Through this socket a charging connector exchanges its control signal with the car: 12 V and about 12 mA. Each connector has two, so 40,000 are needed a year.

- The car's pin is 3 mm across. Contact must stay sure over 4,000 matings, outdoors at −30 to +55 °C.
- Positions along the axis are in mm from the connector's rim. The socket's mouth is at 20.
- It slides from behind into a plastic bore, 4.9 across at the mouth and 5.26 at 36.8. The bore then opens to 6.3 at a flat seat at 38.5.
- An O-ring, 3 × 1.5, seals in the bore at 36.8. No water may pass it, through the socket either.
- A retainer's sleeve, with a 3.3 hole, presses forward at 40.5. The retainer's back is at 49. The socket is put through it first and crimped afterwards.
- The rear end takes a 0.5 mm² core or a thin resistor lead, doubled back to fill the hole, and ends by 60.

A spring, a seal and a crimp lie on one axis, so I turn the socket from phosphor bronze bar, which is springy, and slit it. Silver plating keeps the contact resistance low, which matters at 12 V and 12 mA.

Two crossed slits, 0.5 mm wide and 13 mm deep, make four fingers. The mouth is 2.8 mm, so a 3 mm pin spreads each finger by 0.1 mm. Behind the mouth the bore is relieved to 3.1 mm, and the fingers touch only there. Once spread, they bear on the pin with the rear edge of the 2.8 mm mouth, 10 mm from the slits' end. I estimate their bending stress at 3 × 110,000 × 0.1 × 0.55 / 10² = 182 MPa, low for hard bronze. The 4.5 mm body leaves them 0.2 mm a side to open.

Slits and drilling end before the O-ring's groove, which starts at 35.8, so the metal there is solid and water can't pass through. The groove is 3 mm across and squeezes the cord by 25 %.

A collar, 7 mm across and 2 mm thick, is caught between seat and sleeve. The 3 mm barrel passes the retainer and has a 1.2 mm crimp hole, 8 mm deep. Bronze hard enough for the fingers can crack or spring back when it is crimped. I therefore have the barrel's last 8 mm annealed by induction before plating. A cooled collet grips the collar meanwhile, so the fingers, whose slits end 15 mm from the heated length, stay hard.

The part in FreeCAD (millimetres):

```python
"""Pilot contact. Its mouth is z = 0, 20 mm behind the connector's rim, and z runs to the rear."""

from math import radians, tan
import FreeCAD as App
import Part
from FreeCAD import Vector

WALL = 3
WELL_DEPTH = 35.5
PILOT_SOCKET = dict(front=20, mouth=2.8, bore=3.1, relief=10.5, depth=14, body=4.5, ring=3, collar=7, barrel=3, core=1.2, slit=0.5)
SOCKET_END, LAND, LEAD_IN, COLLAR_T, CRIMP_L = 56, 3, 0.4, 2, 8
O_RING_Z = 36.8
O_GROOVE = 2
CHAMBER_Z = WELL_DEPTH + WALL


def socket(front, mouth, bore, relief, depth, body, ring, collar, barrel, core, slit):
    """A crimp contact with four fingers, which touch the car's pin only at their mouth, and a groove for its O-ring."""
    seat, length, groove = CHAMBER_Z - front, SOCKET_END - front, O_RING_Z - O_GROOVE / 2 - front
    point = lambda d: d / 2 * tan(radians(20))
    inside = [(0, depth + point(mouth)), (mouth, depth), (mouth, relief), (bore, relief - 1), (bore, LAND + 1), (mouth, LAND), (mouth, LEAD_IN), (mouth + 2 * LEAD_IN, 0)]
    outside = [(body, 0), (body, groove), (ring, groove), (ring, groove + O_GROOVE), (body, groove + O_GROOVE), (body, seat),
               (collar, seat), (collar, seat + COLLAR_T), (barrel, seat + COLLAR_T), (barrel, length)]
    crimp = [(core, length), (core, length - CRIMP_L), (0, length - CRIMP_L - point(core))]  # the barrel is annealed over CRIMP_L before plating; the fingers stay hard
    points = [Vector(d / 2, 0, z) for d, z in inside + outside + crimp]
    profile = Part.Face(Part.makePolygon(points + points[:1]))
    contact = profile.revolve(Vector(0, 0, 0), Vector(0, 0, 1), 360)
    contact = contact.cut(Part.makeBox(slit, collar, depth - 1, Vector(-slit / 2, -collar / 2, 0)))
    contact = contact.cut(Part.makeBox(collar, slit, depth - 1, Vector(-collar / 2, -slit / 2, 0)))
    return contact


result = socket(**PILOT_SOCKET)
Part.show(result)
```
